- Ties the towing cable of a sewer crawler to its plug, so that the pull bypasses the electrical cores.
- Datum: the plug's rear face, where the cable leaves.
- Plug: a stainless body 20 mm across there. Its bore is 14.2 mm for the first 3 mm, then an M14 × 1.5 thread to a depth of 21 mm. Cores run on through a 12.5 mm bore.
- Seal: an O-ring 11.5 × 1.5 mm in the plain 3 mm of the bore.
- Cable: 7.7 mm across, with an aramid braid that carries the pull. It will be potted in place with resin.
- Load: 490 N along the cable.
- Dragged through sewage and grit, and up to 2 m under water.
- The depot unscrews it with a spanner.
- 300 a year.

The resin has to carry the pull, so the part is a long sleeve. An 8.5 mm bore leaves 0.4 mm of resin round the cable, and runs the full 91 mm. The bond then sees only 490 / (π × 8.5 × 91) = 0.2 MPa.

It is turned from stainless 303 bar, which takes grit and sewage without coating. 17 mm enter the plug. The first 3 mm behind its face are a neck of 11.8 mm for the O-ring. The ring has 1.2 mm of space there, so its 1.5 mm cord is squeezed by a fifth. The other 14 mm are thread.

The neck is the weakest section: 490 N on 53 mm² is 9 MPa.

Outside the plug, a 7 mm hexagon, 19.5 mm across flats, takes an adjustable spanner and seats on the plug's face. Behind it come a plain 18 mm collar and a tail that tapers from 16.4 to 14.4 mm and ends 74 mm from the plug.

CAD program (CadQuery, mm):

```python
"""Strain relief. The tether and its aramid braid are potted in its bore; an O-ring in its neck seals the thread."""

import math

import cadquery as cq

RELIEF_L = 74
RELIEF_THREAD = 14
RELIEF_NECK = 3
RELIEF_TIP = 17

body = (
    cq.Workplane("XZ")
    .polyline([
        (4.25, -RELIEF_TIP),
        (RELIEF_THREAD / 2 - 0.9, -RELIEF_TIP),
        (RELIEF_THREAD / 2, -RELIEF_TIP + 0.9),
        (RELIEF_THREAD / 2, -RELIEF_NECK),
        (5.9, -RELIEF_NECK),
        (5.9, 0),
        (11, 0),
        (11, 7),
        (9, 7),
        (9, 24),
        (8.2, 24),
        (7.212, RELIEF_L - 0.6),
        (7.2 - 0.6, RELIEF_L),
        (4.25 + 0.6, RELIEF_L),
        (4.25, RELIEF_L - 0.6),
    ])
    .close()
    .revolve(360, (0, 0, 0), (0, 1, 0))
)

around_hex = cq.Workplane("XY").circle(12).polygon(6, 2 * 9.75 / math.cos(math.pi / 6)).extrude(7)

result = body.cut(around_hex)
```
